A prosthetic socket is held on by suction. The wearer opens its air valve by hand to put the leg on, and this part closes it again, while letting trapped air escape outward. Depths count from the outer face of the valve's seat, which is 42 mm across. The seat has a bore of 25.4 mm from 0.6 to 3.2 mm deep, widening to 26.2 mm at the face, then an M24 × 1.5 thread to 9 mm, where the limb begins. An O-ring 21.5 × 2 must seal in the plain bore and come away with the part. A silicone umbrella flap, 13 mm across and 1.4 mm high, buttons into a 2.5 mm hole in a 2 mm web. Clothing leaves 14 mm outside the face. Hands may be wet, suction can reach 1 bar at most, and 1,000 are needed a year.

Nearly every surface is round, so the cap is turned from 6061 bar, which stands up to sweat and water.

A shoulder lands on the seat's face and sets the depth. Just under it a relief of 22 mm root diameter holds the O-ring. Against the 25.4 mm bore this leaves 1.7 mm for the 2 mm cord, a squeeze of 15 %. The ring is stretched into the relief, so it leaves with the cap.

The 2 mm web carries the flap, and four 2 mm vents on an 8 mm circle lie well under its 13 mm disc. The disc sits in a recess 3 mm deep, where clothing cannot lift it. The head is 42 mm across and 12 mm high with a rounded top edge. Round its rim run 36 flutes, 0.4 mm deep, for wet fingers.

CAD program (build123d, mm):

```python
"""Valve cap. The seat's outer face lies at z = 4, and z points away from the limb."""

from build123d import *

VALVE_THREAD, VALVE_END = (24, 1.5), -5  # seat and cap end within the socket's wall
VALVE_CAP = [(22, VALVE_END), (VALVE_THREAD[0], VALVE_END + 1), (VALVE_THREAD[0], 4), (40, 4), (42, 5), (42, 10), (30, 16, 6)]
VALVE_CAP_BORE = [(18, VALVE_END), (18, 11), (2.5, 11), (2.5, 13), (16, 13), (16, 16)]
VALVE_RELIEF, VENT_D, VENT_CIRCLE = (22, 1, 4), 2, 8  # the seal is stretched into the relief, and comes out with the cap
VALVE_FLUTES = (36, 2.5, 0.4)  # number, cutter's diameter, depth: a grip for wet fingers


def half_section(outline):
    """The face between a turned outline and its axis."""
    points = [(0, outline[0][1])] * (outline[0][0] > 0) + list(outline) + [(0, outline[-1][1])] * (outline[-1][0] > 0)
    with BuildSketch(Plane.XZ) as sketch:
        with BuildLine():
            for a, b in zip(points, points[1:] + points[:1]):
                if len(b) > 2:
                    RadiusArc((a[0] / 2, a[1]), (b[0] / 2, b[1]), -b[2])
                else:
                    Line((a[0] / 2, a[1]), (b[0] / 2, b[1]))
        make_face()
    return sketch.sketch


def groove_section(root, low, high, open_to=60):
    """The section of a groove from its root diameter to the diameter at which it is open."""
    with BuildSketch(Plane.XZ) as sketch:
        with Locations(((root + open_to) / 4, (low + high) / 2)):
            Rectangle(abs(open_to - root) / 2, high - low)
    return sketch.sketch


with BuildPart() as part:
    revolve(half_section(VALVE_CAP), Axis.Z)
    revolve(groove_section(*VALVE_RELIEF), Axis.Z, mode=Mode.SUBTRACT)
    revolve(half_section(VALVE_CAP_BORE), Axis.Z, mode=Mode.SUBTRACT)
    with PolarLocations(VENT_CIRCLE / 2, 4):
        Hole(VENT_D / 2)
    with PolarLocations((VALVE_CAP[4][0] + VALVE_FLUTES[1]) / 2 - VALVE_FLUTES[2], VALVE_FLUTES[0]):
        Hole(VALVE_FLUTES[1] / 2)

result = part.part
```
